The right half of an unmanned aircraft's tail hangs on one round member that plugs into the end of its boom, in a socket 70 mm deep with a 28.1 mm bore; two are needed a year. Measured aft from the socket's mouth, a vertical M6 screw locks it at -34 mm, the tail panel's two metal necks seat on it at 183 and 368 with M6 screws from the opposite side, and a 4 mm cable leaves toward the panel at 238. The panel rises inboard at 37.5 degrees, the fairing leaves 550 mm of length behind the socket's mouth, a cable socket with a 22 mm flange must fit inside the front end, and the tail loads the front neck with up to 330 N across the axis.

The socket fixes the outside at 28 mm and the cable socket asks for more than 22 mm inside. A 28 × 2 mm tube in 6061-T6 meets both with its 24 mm bore. Bending is greatest at the socket's mouth: 330 N × 183 mm = 60 N m on 992 mm³, or 61 MPa, well under the alloy's 275 MPa yield.

The tube is sawn to 478 mm. It fills the socket's whole depth and runs 40 mm past the rear neck.

At each neck the wall next to it has a 6.1 mm hole for the screw. The wall opposite has a 10.1 mm hole, through which a bush passes to stand on the inside of the first wall. The screw then clamps that wall to the neck and doesn't flatten the tube. The locking screw has 6.1 mm holes through both walls, and the cable leaves by a 14 mm hole. Sharp edges there can chafe the cable through in flight, so both are rounded to 0.5 mm. A heat-shrunk sleeve, 40 mm long and 1 mm thick, also covers the cable where it passes: at 6 mm across, it goes through the hole with 8 mm to spare.

The part in CadQuery (millimetres):

```python
"""Right stinger: the round member in the end of the right boom.

z runs aft from its front end, which lies 70 mm ahead of the socket's mouth; x points inboard and y up.
"""

import math
import cadquery as cq


def sin(degrees):
    return math.sin(math.radians(degrees))


def cos(degrees):
    return math.cos(math.radians(degrees))


Y = cq.Vector(0, 1, 0)
Z = cq.Vector(0, 0, 1)
CHORD = 700
SURFACE_CHORD = 138
HINGE_Y = CHORD - SURFACE_CHORD
REAR_SPAR_Y = 495
CENTRE_REAR_SPAR = (25, 40, 1.5)
POST_L = HINGE_Y - REAR_SPAR_Y + CENTRE_REAR_SPAR[0] / 2 - CENTRE_REAR_SPAR[2]  # length of a hinge post; it sets how far ahead of its hinge the tail's rear spar lies, and with it the rear neck
BOOM_TUBE_TO = 2112
STINGER_D, STINGER_WALL, STINGER_TO, STINGER_BUSH, SLEEVE_L = 28, 2, 2520, (10, 1.5), 70
STINGER_FROM = BOOM_TUBE_TO - SLEEVE_L
CROSS_PIN_Y = 2078
TAIL_Y = 2145
TAIL_CHORD = 545
TAIL_SLOPE = 37.5
TAIL_HINGE_Y = TAIL_CHORD - SURFACE_CHORD
TAIL_SPAR, TAIL_REAR_SPAR = (15, 40, 1.2), (15, 25, 1.2)
TAIL_SPAR_Y, TAIL_REAR_SPAR_Y = 150, TAIL_HINGE_Y - POST_L - TAIL_REAR_SPAR[2] + TAIL_REAR_SPAR[0] / 2
TAIL_CONDUIT_Y = 205


def drill(body, bores):
    """Sinks the holes into the body."""
    for at, along, d, depth in bores:
        plane = cq.Plane(origin=at, xDir=Z, normal=along)
        body = body.cut(cq.Workplane(plane).circle(d / 2).extrude(depth))
    return body


TAIL_SPARS = [(TAIL_SPAR_Y, TAIL_SPAR), (TAIL_REAR_SPAR_Y, TAIL_REAR_SPAR)]
STINGER_L = STINGER_TO - STINGER_FROM


def stinger_bores(side):
    out = cq.Vector(-side * cos(TAIL_SLOPE), -sin(TAIL_SLOPE), 0)  # away from the tail panel
    bores = [(cq.Vector(0, STINGER_D / 2, CROSS_PIN_Y - STINGER_FROM), Y * -1, 6.1, STINGER_D)]
    bores += [
        (out * (STINGER_D / 2) + Z * (TAIL_Y + y - STINGER_FROM), out * -1, d, depth)
        for y, _ in TAIL_SPARS
        for d, depth in ((6.1, STINGER_D), (STINGER_BUSH[0] + 0.1, 6))
    ]
    return bores + [(out * (-STINGER_D / 2) + Z * (TAIL_Y + TAIL_CONDUIT_Y - STINGER_FROM), out, 14, 6)]


d = STINGER_D
wall = STINGER_WALL
length = STINGER_L
bores = stinger_bores(1)
cable_z = TAIL_Y + TAIL_CONDUIT_Y - STINGER_FROM

piece = cq.Workplane("XY").circle(d / 2).circle(d / 2 - wall).extrude(length)
piece = drill(piece, bores)

# both edges of the cable's hole, which would chafe it; the cable is sleeved here too
result = (
    piece.edges()
    .filter(lambda e: e.geomType() != "LINE" and abs(e.Center().z - cable_z) < 8)
    .fillet(0.5)
)
```
